Over each wheel the deck's edge needs an arm that reaches out from the frame. With x measured from the vehicle's middle and z from the ground, the frame's side plate has its outer face at x 370 and ends at z 1,368. A top rail covers it out to x 390, and an edge rail lies from x 830 to 1,070; both fill z 1,368 to 1,393. Two deck covers meet above the arm at z 1,393.

The tyre is the difficulty. Steered and rocked, it sweeps up to z 1,310 near its outer edge, to about z 1,260 at x 680 and to about z 1,230 at x 590. Leave it some room for mud.

The edge rail brings 7.5 kN down at x 950. Make it for 48 pieces a year, in a place that is sprayed with stones and water.

The arm is deep at the root, where there is room, and shallow over the tyre. I cut it from 25 mm S355 by laser and weld it to the side plate and both rails.

At the side plate it is 148 mm deep: 7.5 kN × 0.58 m = 4.35 kNm on 91 cm³, or 48 MPa. The underside rises to z 1,325 at x 700, where 68 mm of depth gives 97 MPa. At x 830 the depth is 48 mm and the stress 94 MPa. The taper thus keeps the outer half about evenly loaded.

From x 830 outwards the underside is level at z 1,345, 35 mm above the tyre's highest sweep. Only 23 mm of arm is left there, with the welded edge rail on top of it. Alone, those 23 mm would see 7.5 kN × 0.12 m = 0.9 kNm on 2.2 cm³, or 408 MPa, more than the steel's yield of 345 MPa. The 94 MPa therefore hold only if the notch's upright edge at x 830 is butt-welded to the rail's edge through its whole thickness, and a square edge would have no groove for that weld. So this edge is bevelled at 45°, 12 mm deep from both faces, which leaves a nose of 1 mm for the weld to melt through; both grooves are then filled and ground flush on top for the covers.

The upper edge is notched for the rails and stands up between them to carry the covers' seam.

The part in build123d (millimetres):

```python
"""Arch wing, drawn lying flat: x is the brief's x, y is the brief's z, and the plate's thickness is along z."""

from build123d import *

SUB = Mode.SUBTRACT
DECK_Z = 1405
COVER_T = 12
RAIL_T = 25
RAIL_TOP = DECK_Z - COVER_T
FRAME_TOP = RAIL_TOP - RAIL_T
FRAME_IN = 345
SIDE_T = 25
FRAME_OUT = FRAME_IN + SIDE_T
TOP_RAIL = (290, 390)
EDGE_RAIL = (830, 1070)
ARCH_WING_T = 25
WING_EDGE_Z = 1345
BEVEL = 12  # from both faces, for the butt weld to the edge rail; a nose of 1 is left


def plate(t, corners, holes=(), windows=(), on=Plane.XY, r=0, mode=Mode.ADD):
    """Extrudes an outline with round holes (d, places) and windows (x, y, width, height, radius)."""
    with BuildSketch(on) as outline:
        Polygon(*corners, align=None)
        if r:
            fillet(outline.vertices(), r)
        for d, spots in holes:
            with Locations(*spots):
                Circle(d / 2, mode=SUB)
        for x, y, w, h, radius in windows:
            with Locations((x, y)):
                RectangleRounded(w, h, radius, mode=SUB)
    extrude(outline.sketch, t, dir=on.z_dir, mode=mode)


def wing_top(gap=0):
    """Notched for the two rails."""
    out, inner = EDGE_RAIL[0] - gap, TOP_RAIL[1] + gap
    return [(EDGE_RAIL[1], FRAME_TOP), (out, FRAME_TOP), (out, RAIL_TOP), (inner, RAIL_TOP), (inner, FRAME_TOP), (FRAME_OUT, FRAME_TOP)]


with BuildPart() as part:
    plate(ARCH_WING_T, [(FRAME_OUT, 1220), (700, 1325), (EDGE_RAIL[0], WING_EDGE_Z), (EDGE_RAIL[1], WING_EDGE_Z), *wing_top()])
    out, t = EDGE_RAIL[0], ARCH_WING_T
    for groove in ([(out, 0), (out, BEVEL), (out - BEVEL, 0)], [(out, t - BEVEL), (out, t), (out - BEVEL, t)]):
        plate(RAIL_T, groove, on=Plane.XZ.offset(-RAIL_TOP), mode=SUB)  # from the upper edge down to the notch's floor

result = part.part
```
